Between the two rear posts of a switchgear cell, at floor level, goes a tie that keeps them apart and square. The back of the cell is otherwise open and faces a wall.

Datum: cell centreline for x, back plane for y (forward), floor for z. The posts' inner walls stand at x ±380. Each has a flat lip facing forward at y 50, from x 380 to 412. A gusset in each corner stands on the tie at z 100, between 35 and 135 mm from the post and between y 10 and 36; it needs a flat seat there. Stay in front of the back plane and behind y 130, where the cable support begins.

The worst load comes in carrying. The empty housing weighs 105 kg; if one of four people lets go, this tie passes 130 N of shear from post to post, with both ends held square.

600 a year, for dry, unheated rooms.

Shear between two square-held ends bends the tie most at its joints, so the section needs height there. It is a channel with a 100 mm high web, folded from 2 mm galvanised DX51D after turret punching.

The body is 759 mm long and drops between the posts with 0.5 mm to spare at each end. The web alone runs on as flat ears, 90 mm high, over the posts' forward lips. Two 5 mm rivet holes an end, 70 mm apart, take the joint.

At those rivets the moment is 130 x 396 = 51,500 N·mm. Less its two holes, the ear has about 2,150 mm³, which gives 24 N/mm² against a yield of 140, with no help from the gussets.

The top flange is the gussets' seat, with two rivet holes for each. Along its back edge stands a 40 mm upstand with one 5 mm hole.

CAD program (OpenSCAD, mm):

```openscad
// Rear bottom tie. Here y = 0 is the front face of the posts' lips (y 50 in the brief),
// and y runs backward, to the back plane at 50; x and z are the brief's.

$fn = 96;

WIDTH = 1000;
DEPTH = 1000;
HALF = WIDTH / 2;
T = 2;
BEND_R = 2;
SEAM = 0.5;  // between edges that butt
EAR = BEND_R + T + 1;  // a flat ear or a relief keeps this far from the outside of a bend
RIVET_HOLE = 5;
SIDES = [-1, 1];
BACK = [-90, 0, 0];  // rotations that turn +z to the axis of a hole
UP = [0, 0, 0];
POST_D = 50;
LIP = 32;
MARGIN = 15;  // rivet to edge
REAR_POST_W = 120;
TIE_H = 100;
UPSTAND = 40;
TIE_X = 450;
REAR_Y = DEPTH - POST_D;
REAR_X = HALF - REAR_POST_W;
TIE_RIVET_X = REAR_X + LIP / 2;
GUSSET_Y = DEPTH - 10;
GUSSET_RIVETS = [55, 115];
GUSSET_RIVET_Z = 16;
GUSSET_RIVET_Y = GUSSET_Y - GUSSET_RIVET_Z;
GUSSET_TIE_X = [for (s = SIDES, a = GUSSET_RIVETS) s * (REAR_X - a)];

// Unit normal to the left of the way from a to b.
function left(a, b) = let (d = b - a) [-d.y, d.x] / norm(d);

// Arc of a right-angled bend at p, between walls with left normals a and b;
// near is the radius on the path's side, radius that of the arc to draw.
function bend(p, a, b, turn, near, radius) =
    let (centre = p + turn * near * (a + b), steps = ceil($fn / 4))
    [for (i = [0 : steps])
        let (angle = 90 * i / steps)
        centre - turn * radius * (a * cos(angle) + b * sin(angle))];

// Section of a folded sheet, t thick with inside radius r: the metal lies left of the path.
module folded(path, t = T, r = BEND_R) {
    n = len(path) - 1;
    lefts = [for (i = [0 : n - 1]) left(path[i], path[i + 1])];
    turns = [for (i = [1 : n - 1]) sign(cross(lefts[i - 1], lefts[i]))];
    radii = [for (turn = turns) turn > 0 ? r + t : r];
    near = [
        path[0],
        for (i = [1 : n - 1])
            each bend(path[i], lefts[i - 1], lefts[i], turns[i - 1], radii[i - 1], radii[i - 1]),
        path[n]
    ];
    far = [
        path[0] + t * lefts[0],
        for (i = [1 : n - 1])
            each bend(path[i], lefts[i - 1], lefts[i], turns[i - 1], radii[i - 1], 2 * r + t - radii[i - 1]),
        path[n] + t * lefts[n - 1]
    ];
    polygon(concat(near, [for (i = [len(far) - 1 : -1 : 0]) far[i]]));
}

// Round holes through the one wall that each point lies on.
module holes(d, axis, points) {
    for (p = points)
        translate(p) rotate(axis) cylinder(d = d, h = 4 * T, center = true);
}

// A channel between the rear posts with an ear on each post's lip; the gussets sit at z = height.
module rear_tie(height, beyond = []) {
    difference() {
        union() {
            rotate([90, 0, 90])
                linear_extrude(height = 2 * (REAR_X - SEAM), center = true)
                    folded(concat(beyond, [
                        [POST_D - T, height], [-T, height], [-T, 0], [POST_D - T, 0]
                    ]));
            translate([-TIE_X, -T, EAR])
                cube([2 * TIE_X, T, height - 2 * EAR]);
        }
        holes(RIVET_HOLE, BACK,
            [for (s = SIDES, z = [MARGIN, height - MARGIN]) [s * TIE_RIVET_X, 0, z]]);
        holes(RIVET_HOLE, UP,
            [for (x = GUSSET_TIE_X) [x, GUSSET_RIVET_Y - REAR_Y, height]]);
    }
}

difference() {
    rear_tie(TIE_H, [[POST_D - T, TIE_H + UPSTAND]]);
    holes(RIVET_HOLE, BACK, [[0, POST_D, TIE_H + UPSTAND / 2]]);
}
```
